The visible upper side of a stand-on scooter: it covers the deck and keeps the wheels' spray off the rider. Origin on the floor midway between the wheels, x forward, y left, z up, in mm.

- Wheels: Ø230 × 50, axle at z 115, centred on y ±210.
- Chassis top at z 142. Tapping screws of 3.5 mm come up through it at (−111,0), (−108,±152), (32,±26) and (80,±56).
- Two treads, 193 × 108, from x −115 to 78, centred on y ±109. Their tops stand at z 156 and sink 3 under the rider. A 3 mm flange round each, top at z 152.5, is pressed up against this part with about 40 N.
- Steering tunnel: 66 wide, up to z 160, from x 36 forward; then a round cover, Ø76 about z 120, to x 108.5.
- Lamp lens on the middle line, x −103 to 50, 32 wide.
- Rain, sun and shoe knocks, but no rider's weight.
- 20,000 a year.

The shell carries no rider, so it can be a thin moulding: PC-ABS for knocks, painted against the sun, with a 2.5 mm wall. The deck's top at z 155 then puts its underside at z 152.5, where the treads' flanges stop.

The fenders are half turns about the axle, with 9.5 mm of air over the tyre's crown. They reach y ±240, past the tyre's outer side at 235. A bead 4 mm wide and 0.8 mm high thickens their free edges.

A spine along the middle clears the steering tunnel and holds the lens window. In front, an arch of 39 mm radius leaves 1 mm round the steering cover. The tread windows leave 0.8 mm all round.

Seven bosses, 7.2 mm across, reach down to the chassis. Their holes are blind, so no screw shows on top. Every surface can be drawn up or down, so the mould needs no slides.

CAD program (CadQuery, mm):

```python
"""Top shell."""

import math
import cadquery as cq

tyre_r = 115
axle_z = tyre_r
deck_z, skirt_z, wall, draft = 155, 135, 2.5, 2
deck_rear, deck_front, deck_shoulder = -129, 102, (89, 175)
edge_r, blend_r = 10, 4
fender_line = [(15, 167), (50, 169.5), (80, 173), (102, 178), (117, 187), (125, 199), (127, 210), (125, 222), (118, 234), (107, 243), (95, 248)]  # radius, y
fender_trim = [(-140, 150), (-127, 200), (-105, 223), (-60, 236), (0, 240), (60, 237), (105, 226), (128, 208), (140, 180)]  # x, y
lip_w, lip_h = 4, 0.8  # bead along the fenders' edges
spine_z, spine_front, notch_x = 132, 106, 92
spine_line = [(-120, 18), (-95, 27), (-50, 35), (10, 39.5), (125, 41)]  # x, radius
lens_x = (-103, 50)
lens_widest = 8
lens_w = 32
pad_y = 109
pad_w = 108
pad_heel = -119
pad_shoulder = -86
pad_toe = 78
shell_screws = [(-111, 0)] + [(x, side * y) for x, y in ((-108, 152), (32, 26), (80, 56)) for side in (-1, 1)]
tread_gap = 0.8
chassis_top = 142
steer_z = 120
steer_cover_r = 38


def sin(angle):
    return math.sin(math.radians(angle))


def cos(angle):
    return math.cos(math.radians(angle))


def tan(angle):
    return math.tan(math.radians(angle))


def polar(r, angle):
    return r * cos(angle), r * sin(angle)


def post(at, root, tip, d, slope):
    """An upright boss or hole from z = root to z = tip, d across at its tip and drafted toward its root."""
    height = abs(tip - root)
    up = 1 if tip > root else -1
    return cq.Solid.makeCone(d / 2 + height * tan(slope), d / 2, height, cq.Vector(*at, root), cq.Vector(0, 0, up))


def deck_plan(inset, half):
    """The deck's outline: straight at the rear, bowed in front."""
    sag = deck_front - deck_shoulder[0]
    bow_r = (deck_shoulder[1] ** 2 + sag**2) / (2 * sag)
    corner_x = deck_front - bow_r + math.sqrt((bow_r - inset) ** 2 - half**2)
    return (
        cq.Workplane("XY", origin=(0, 0, steer_z))
        .moveTo(corner_x, -half)
        .threePointArc((deck_front - inset, 0), (corner_x, half))
        .lineTo(deck_rear + inset, half)
        .lineTo(deck_rear + inset, -half)
        .close()
    )


def notch(r, z, toward, plane, depth):
    """A round-ended, drafted slot about height z, open upward (1) or downward (-1)."""
    a, b = polar(r, -toward * 3), polar(r, 180 + toward * 3)
    mouth = a[0] + 60 * tan(3)
    return (
        plane.moveTo(a[0], z + a[1])
        .threePointArc((0, z - toward * r), (b[0], z + b[1]))
        .lineTo(-mouth, z + a[1] + toward * 60)
        .lineTo(mouth, z + a[1] + toward * 60)
        .close()
        .extrude(depth)
    )


def inside_of(points, inset):
    params = [0.0]
    for a, b in zip(points, points[1:]):
        params.append(params[-1] + math.dist(a, b))
    curve = cq.Edge.makeSpline([cq.Vector(*p) for p in points], parameters=params)
    spots = []
    for (x, y), u in zip(points, params):
        along = curve.tangentAt(u, mode="parameter")
        spots.append((x - along.y * inset, y + along.x * inset))
    return spots


def creases(part):
    """The hollow edges of a body."""
    found = []
    for edge in part.Edges():
        middle = edge.positionAt(0.5)
        normals = [face.normalAt(middle).normalized() for face in part.Faces() if any(edge.isSame(e) for e in face.Edges())]
        if len(normals) == 2 and normals[0].dot(normals[1]) < 0.999 and part.isInside(middle + (normals[0] - normals[1]).normalized() * 0.1, 1e-4):
            found.append(edge)
    return found


def spine_body(inset):
    return (
        cq.Workplane("XY", origin=(0, 0, spine_z))
        .spline([(x, r - inset) for x, r in spine_line])
        .lineTo(spine_line[-1][0], 0)
        .lineTo(spine_line[0][0], 0)
        .close()
        .revolve(180, (0, 0), (1, 0))
    )


def fender_bodies(inset):
    crown = inside_of(fender_line, inset)
    fender = (
        cq.Workplane("XY", origin=(0, 0, axle_z))
        .spline(crown)
        .lineTo(crown[0][0], crown[-1][1])
        .close()
        .revolve(180, (0, 0), (0, -1))
    )
    return fender.union(fender.mirror("XZ"))


def shell_body(inset):
    """Deck, fenders and spine, blended into one body."""
    body = (
        deck_plan(inset, 260)
        .extrude(deck_z - inset - steer_z, taper=draft)
        .faces(">Z")
        .edges()
        .filter(lambda e: e.Length() > 300)
        .fillet(edge_r - inset)
        .union(fender_bodies(inset))
        .union(spine_body(inset))
        .intersect(cq.Workplane(origin=(0, 0, skirt_z - 2)).box(400, 484, 200, centered=(True, True, False)))
    )
    body = body.newObject(creases(body.solids().val())).fillet(blend_r + inset)
    front = (
        cq.Workplane()
        .box(40, 200, 200, centered=(False, True, True))
        .rotate((0, 0, 0), (0, 1, 0), -draft)
        .translate((spine_front - inset, 0, skirt_z))
    )
    return body.cut(front)


def pad_prism(grow, low, height):
    half = pad_w / 2
    return (
        cq.Workplane("XY", origin=(0, 0, low))
        .polyline([(pad_toe, half), (pad_shoulder, half), (pad_heel, 0), (pad_shoulder, -half), (pad_toe, -half)])
        .close()
        .offset2D(grow, "intersection")
        .extrude(height)
        .edges("|Z and >X")
        .fillet(25 + grow)
        .edges("|Z")
        .filter(lambda e: e.Center().x < 0)
        .fillet(22 + grow)
    )


def lens_prism(grow, low=148, high=176):
    """A long egg, blunt in front."""
    return (
        cq.Workplane("XY", origin=(0, 0, low))
        .moveTo(lens_widest, 0)
        .ellipseArc(lens_x[1] - lens_widest + grow, lens_w / 2 + grow, -90, 90, startAtCurrent=False)
        .moveTo(lens_widest, 0)
        .ellipseArc(lens_widest - lens_x[0] + grow, lens_w / 2 + grow, 90, 270, startAtCurrent=False)
        .wire()
        .extrude(high - low)
    )


def shell_notch():
    return notch(steer_cover_r + 1, steer_z, -1, cq.Workplane("YZ", origin=(notch_x, 0, 0)), 120)


def fender_edge(line, at_foot, at_top):
    """What lies between the two fenders' edges, set in by so much below and above."""
    sections = []
    for z, inset in ((skirt_z, at_foot), (skirt_z + 115, at_top)):
        left = [(x, y - inset) for x, y in line]
        right = [(x, inset - y) for x, y in reversed(line)]
        sections.append(cq.Workplane("XY", origin=(0, 0, z)).spline(left).lineTo(*right[0]).spline(right).close().val())
    return cq.Solid.makeLoft(sections, True)


def shell_skin():
    """The shell's outside, trimmed round the wheels and beaded there, with its windows."""
    beads = (
        fender_bodies(-lip_h)
        .cut(fender_edge(inside_of(fender_trim, -lip_w), 1, -1))
        .intersect(cq.Workplane(origin=(0, 0, skirt_z)).box(400, 520, 200, centered=(True, True, False)))
    )
    skin = shell_body(0).union(beads).intersect(fender_edge(fender_trim, -1, 0.1))
    pad = pad_prism(tread_gap, deck_z - wall - 1, wall + 2)
    for side in (-1, 1):
        skin = skin.cut(pad.translate((0, side * pad_y, 0)))
    return skin.cut(lens_prism(0.15)).cut(shell_notch())


def shell_room():
    """The hollow under the shell, less its screw bosses."""
    room = shell_body(wall)
    for at in shell_screws:
        room = room.cut(post(at, deck_z + 15, chassis_top, 7.2, 1))
    for x, y in shell_screws:
        room = room.union(post((x, y), chassis_top - 1, deck_z + 3 if 0 < abs(y) < 30 else deck_z - 1.9, 2.7, 0.5))
    return room


result = shell_skin().cut(shell_room())
```
